Carries and drives the 508 mm wheel of a belt grinder. Positions along the axis, from the frame's joint, wheel side positive:

- Fixed dust shroud with a 21 hole, -76.5 to -68.5; the spindle's end fills the hole with a small running gap.
- Ball bearing 6304 (bore 20), -61.5 to -46.5; its outer ring is free to slide.
- Pulley, bore 25, -26 to 22, with a 3/16 in key 36.5 long centred on 0. It goes on from the negative end.
- Ball bearing 6205 (bore 25), 48.5 to 63.5; this one must locate the spindle both ways.
- Driving flange, bore 26, pressed on, 70 to 98.
- Wheel, bore 25, 98 to 123; then a loose flange with a 16 hole, a washer and a 5/8-18 nut, ending at 145.5.
- Loads: 9.6 Nm at 1,117 rpm, and 490 N sideways at 110.5.
- Abrasive dust; 150 a year.

Everything slides on from one end or the other, so the diameters step down both ways from a 32 collar at 63.5 to 70. The 6205 sits against the collar and a circlip holds its other side, which locates the spindle. The far journal drops to 20, so the pulley passes over it freely and stops against a second circlip at 22. A third keeps the 6304 on. Past it the spindle runs on to -77, through the shroud's hole with 0.5 to spare all round, to keep dust out.

I choose C45 bar, turned between centres, with the bearing seats ground 0.01 over size. The 490 N bends the spindle most near the 6205. In the 23.9 circlip groove, 24.9 Nm gives about 19 MPa, so the bearings set the size, not strength.

The flange's seat is 26.05, a press fit, with a 2 mm taper leading down to the arbor. The arbor is 0.04 under 25 for easy wheel changes and ends 1 inside the wheel's hub, so the loose flange clamps the wheel and never the spindle. A 3 mm relief lets the thread run out.

The part in FreeCAD (millimetres):

```python
"""Spindle."""

import math
import FreeCAD as App
import Part
from FreeCAD import Vector

KEY_W = 4.76
KEY_L = 36.5
KEY_SUNK = 2.7
EDGE = 0.5
PLAY = 0.04
CLOSE_PLAY = 0.02
BEARING_FIT = 0.01
CLIP_PLAY = 0.1
FRAME_HALF = 41
HOUSING_T = 25.5
BEARING = (25, 33.6, 52, 15)  # 6205: bore, inner ring, outside, width
END_BEARING = (20, 30.4, *BEARING[2:])  # 6304: the spindle steps down toward the motor side
SEAT_DEPTH = 18
BEARING_X = FRAME_HALF + HOUSING_T - SEAT_DEPTH
COLLAR_X = BEARING_X + BEARING[3]
SPINDLE_D, SPINDLE_ENDS, CENTRE_D = BEARING[0], (-77, 150), 6
COLLAR_D, FLANGE_X, FLANGE_BORE, FLANGE_GRIP = 32, 70, 26, 0.05
END_FLOAT = 2  # the wheel side bearing locates the spindle; the end bearing slides in its housing
END_X = BEARING_X - END_FLOAT
NUT_D = 15.875
RELIEF_D = 13.8
RELIEF_W = 3
CLIP, END_CLIP = (23.9, 31, 1.2), (19, 23.7, 1.2)  # DIN 471 25 and 20: groove, outside, thickness
FLANGE_LEAD = 2
DRIVE_X = -12
PULLEY_W = 28
SPINDLE_HUB_L = 20
SPINDLE_KEY_AT = 0
WHEEL_X = 110.5
HUB_W = 25
HUB_X = WHEEL_X - HUB_W / 2
ARBOR_END = HUB_X + HUB_W - 1  # inside the hub, so that the loose flange bears on the wheel alone
# height of each groove's bearing side, and the way the groove runs from there
CLIPS_AT = [(BEARING_X, -1), (DRIVE_X + PULLEY_W / 2 + SPINDLE_HUB_L, 1)]  # at the bearing, at the pulley
END_CLIP_AT = (-END_X - END_BEARING[3], -1)


def disc(d, z0, z1):
    return Part.makeCylinder(d / 2, z1 - z0, Vector(0, 0, z0))


def rims(body, d, z):
    """The round edges of that diameter at that height."""
    return [
        e for e in body.Edges
        if isinstance(e.Curve, Part.Circle)
        and abs(2 * e.Curve.Radius - d) < 1e-3
        and abs(e.Curve.Center.z - z) < 1e-3
    ]


(left, right), journal = SPINDLE_ENDS, END_BEARING[0]
spindle = disc(journal - PLAY, left, -END_X).multiFuse([
    disc(journal + BEARING_FIT, -END_X - END_BEARING[3], -END_X),
    disc(SPINDLE_D - CLOSE_PLAY, -END_X, BEARING_X),
    disc(SPINDLE_D + BEARING_FIT, BEARING_X, COLLAR_X),
    disc(COLLAR_D, COLLAR_X, FLANGE_X),
    disc(FLANGE_BORE + FLANGE_GRIP, FLANGE_X, HUB_X - 1 - FLANGE_LEAD),
    Part.makeCone(
        (FLANGE_BORE + FLANGE_GRIP) / 2, (SPINDLE_D - PLAY) / 2, FLANGE_LEAD,
        Vector(0, 0, HUB_X - 1 - FLANGE_LEAD)),
    disc(SPINDLE_D - PLAY, HUB_X - 1, ARBOR_END),
    disc(RELIEF_D, ARBOR_END, ARBOR_END + RELIEF_W),
    disc(NUT_D, ARBOR_END + RELIEF_W, right),
]).removeSplitter()
spindle = spindle.makeChamfer(
    EDGE / 2,
    rims(spindle, journal - PLAY, left) + rims(spindle, SPINDLE_D - CLOSE_PLAY, -END_X))
spindle = spindle.makeChamfer(
    2 * EDGE,
    rims(spindle, SPINDLE_D - PLAY, ARBOR_END) + rims(spindle, NUT_D, right))

for (z, way), (groove, _, clip) in zip((*CLIPS_AT, END_CLIP_AT), (CLIP, CLIP, END_CLIP)):
    z0, z1 = sorted((z, z + way * (clip + CLIP_PLAY)))
    ring = disc(COLLAR_D, z0, z1).cut(disc(groove, z0, z1))
    spindle = spindle.cut(ring)

for z, way in ((left, 1), (right, -1)):  # 60 degree centres
    centre = Part.makeCone(
        CENTRE_D / 2, 0, CENTRE_D * math.cos(math.radians(30)),
        Vector(0, 0, z), Vector(0, 0, way))
    spindle = spindle.cut(centre)

x, y = SPINDLE_D / 2 - KEY_SUNK, KEY_W / 2
low = SPINDLE_KEY_AT - KEY_L / 2
high = SPINDLE_KEY_AT + KEY_L / 2
a, b = Vector(x, y, low + y), Vector(x, y, high - y)
c, d = Vector(x, -y, high - y), Vector(x, -y, low + y)
outline = Part.Wire([
    Part.LineSegment(a, b).toShape(),
    Part.Arc(b, Vector(x, 0, high), c).toShape(),
    Part.LineSegment(c, d).toShape(),
    Part.Arc(d, Vector(x, 0, low), a).toShape(),
])
keyway = Part.Face(outline).extrude(Vector(KEY_W, 0, 0))
result = spindle.cut(keyway)
Part.show(result)
```
